A brass piston runs in an anodised aluminium bore. Bushes guide its rod, but side load can bend the rod a little, and the two metals must then not touch.

- Bore: 20 mm.
- Piston: 19.5 mm across, with a groove 17 mm across and 3.2 mm wide.
- The piston is one piece, so the part has to get over its 19.5 mm rim into the groove by hand.
- A separate seal holds the pressure; this part need not.
- It slides at up to 500 mm/s over a 25 mm stroke, on grease applied once. The supply air is dry, but humid room air can get in while the unit stands idle.
- 4,000 a year.

Nylon slides well on a greased anodised bore and is springy enough to open over the piston's rim. The ring is moulded in PA6 with its split already in it, so nothing is cut afterwards.

It is 17 mm inside and 19.75 mm outside. That is 0.125 mm proud of the piston all round and 0.125 mm short of the bore, so it touches only when the rod bends, and before the brass can.

The 1.5 mm split lets it spring into the groove and leaves room for nylon's growth in damp air. For the same reason it is 3 mm wide in a 3.2 mm groove. Air passes through the split, which does no harm because the seal is separate.

The part in build123d (millimetres):

```python
"""Wear ring."""

from build123d import *

WEAR_GROOVE_D = 17
WEAR_D, WEAR_W, WEAR_SPLIT = 19.75, 3, 1.5

with BuildPart() as ring:
    with BuildSketch():
        Circle(WEAR_D / 2)
        Circle(WEAR_GROOVE_D / 2, mode=Mode.SUBTRACT)
        Rectangle(WEAR_D, WEAR_SPLIT, align=(Align.MAX, Align.CENTER), mode=Mode.SUBTRACT)
    extrude(amount=WEAR_W)

result = ring.part
```
